The back of an outdoor electrics cabinet has to come off for service, and it carries the main switch. It is 360 mm wide. From the cabinet's underside it runs upright from z = 700 to 75, then follows a heel that slopes forward by 60 mm in 75 mm of drop and meets the floor sheet 30 mm down that slope. The hood's sheet begins 0.5 mm above its top edge. A strip 40 x 2 mm backs each of these two joints, half its width to either side, and is spot welded to the lower sheet: to the floor at the heel, to this panel at the top. The panel is bedded in polyurethane on the strips and side frames. Side frames behind it have M5 nuts at x = ±155 from the middle, z = 105, 385 and 675. The switch with its mains filter, 3 kg, fits behind it with M5 screws at x = ±108, z = 305, 485 and 640; its handle needs a 22.3 mm hole at x = 62, z = 395. The panel must be earthed. It sees rain and 3 g jolts. Yearly need: 20.

At 3 g the switch pulls with 3 x 29.4 = 88 N on six screws, so 2 mm DC01 carries it. Turning the handle doesn't flex the panel much either, as screws sit above and below it.

The one bend puts the lower joint on the heel's slope, tucked in under the upright face, where no rain falls straight on it. Water running down the back still clings round the bend and crosses the joint, so it is the strip and the polyurethane that keep it out, as at the top. The sheet ends 0.5 mm short of the floor's. It is laser cut and its foot formed over an 18 mm radius tool.

Six 5.5 mm holes hold the panel and six more the switch, so that panel and switch come away together. The top strip stands 20 mm up behind the hood, so the polyurethane is cut, the foot swung out and the panel then drawn down. A 5 mm hole at x = -40, z = 666 takes the pressed-in earth stud, and the powder coat leaves a bare patch round it.

The model, in CadQuery:

```python
"""Right rear panel."""

import math

import cadquery as cq

SIDES = (1, -1)
CLEAR = {3: 3.4, 4: 4.5, 5: 5.5, 6: 6.6, 8: 9, 10: 11, 12: 13.5}
STUD_HOLE = 5
SHEET = 2
STRAP_R = 18
SEAM_GAP = 0.5
TOWER_L = 930
TOWER_H = 965
TOWER_HALF = 180
TOWER_OUTLINE = [(60, 0), (830, 0), (TOWER_L, 230), (TOWER_L, TOWER_H), (140, TOWER_H), (0, 765), (0, 75)]
REAR_PANEL_TOP, REAR_SCREW_X, REAR_SCREW_Z = 700, 155, (105, 385, 675)
HEEL_SEAM = 30
ISOLATOR_AT = 395
ISOLATOR_SCREWS = [(s * 108, z) for s in SIDES for z in (-90, 90, 245)]
ISOLATOR_KNOB_X = 62
PANEL_STUDS = {"rear": (-40, 666)}
PANEL_HOLE = 22.3

# the section is drawn in (y, z)
corner = cq.Vector(*TOWER_OUTLINE[-1])
HEEL_WAY = (cq.Vector(*TOWER_OUTLINE[0]) - corner).normalized()
HEEL = corner + HEEL_WAY * HEEL_SEAM
REAR_SCREWS = [(s * REAR_SCREW_X, z) for s in SIDES for z in REAR_SCREW_Z]

hem = HEEL - HEEL_WAY * SEAM_GAP
inward = cq.Vector(-HEEL_WAY.y, HEEL_WAY.x) * SHEET

# distance from the corner to either end of the bend
setback = (STRAP_R + SHEET) * math.tan(cq.Vector(0, -1).getAngle(HEEL_WAY) / 2)
bend_top = corner.y + setback
bend_end = corner + HEEL_WAY * setback
bend_end_in = bend_end + inward
hem_in = hem + inward

panel = (
    cq.Workplane("YZ")
    .moveTo(0, REAR_PANEL_TOP)
    .lineTo(0, bend_top)
    .tangentArcPoint((bend_end.x, bend_end.y), relative=False)
    .lineTo(hem.x, hem.y)
    .lineTo(hem_in.x, hem_in.y)
    .lineTo(bend_end_in.x, bend_end_in.y)
    .tangentArcPoint((SHEET, bend_top), relative=False)
    .lineTo(SHEET, REAR_PANEL_TOP)
    .close()
    .extrude(TOWER_HALF, both=True)
)

result = (
    panel.copyWorkplane(cq.Workplane("XZ"))
    .pushPoints(REAR_SCREWS + [(x, ISOLATOR_AT + z) for x, z in ISOLATOR_SCREWS])
    .hole(CLEAR[5], SHEET)
    .pushPoints([PANEL_STUDS["rear"]])
    .hole(STUD_HOLE, SHEET)
    .pushPoints([(ISOLATOR_KNOB_X, ISOLATOR_AT)])
    .hole(PANEL_HOLE, SHEET)
)
```
